The free end of a hardened 1.5 mm gear pin needs support in the aluminium roof of a servo. The roof is 2.7 mm thick and must stay closed on the outside; the pin, fixed at its foot, reaches 2.0 above the roof's inner face and has to slip in when the case is closed. A hardened pinion turns on the pin at up to 990 rpm; its end face lies 0.3 below the roof and needs a stop that leaves it 0.1 of end play. Stall pushes the pin sideways with up to 180 N, in either direction, in grease. One goes into each of 5,000 servos a year.

Two things rub here: the pinion's end face, and the pin as the load reverses. Phosphor bronze takes both against hardened steel better than the aluminium roof would.

The bush is 2.3 long. It stands 0.2 proud of the roof, which makes it the pinion's stop with 0.1 mm of play. The other 2.1 mm sit in the roof and leave 0.6 mm of it closed.

The bore is 1.52 before the bush is pressed in. The press closes it by about 0.006, so the pin slips in with about 0.014 mm of play. The outside is 3.52, for a press of 0.02 in a 3.5 seat. The larger diameter also spreads the load. Chamfers of 0.15 at the seat's mouth and at the bush's inner end leave 1.8 of the length bearing: 180 / (3.5 × 1.8) = 29 MPa on the aluminium.

It is turned from bar in two chuckings and reamed in a jig. Chamfers of 0.15 at both ends lead the bush into its seat and the pin into the bush.

CAD program (CadQuery, mm):

```python
"""Rear bush."""

import cadquery as cq

EDGE_BREAK = 0.15
PRESS = 0.02
REAR_PIN_D = 1.5
BUSH_PLAY = 0.02
REAR_BUSH_SEAT_D = 3.5
UPPER_BUSH_L = 2.3
REAR_BUSH = (REAR_BUSH_SEAT_D + PRESS, REAR_PIN_D + BUSH_PLAY, UPPER_BUSH_L)


def bush(outside, bore, length):
    return (
        cq.Workplane("XY")
        .circle(outside / 2)
        .circle(bore / 2)
        .extrude(length)
        .edges("%CIRCLE")
        .chamfer(EDGE_BREAK)
    )


result = bush(*REAR_BUSH)
```
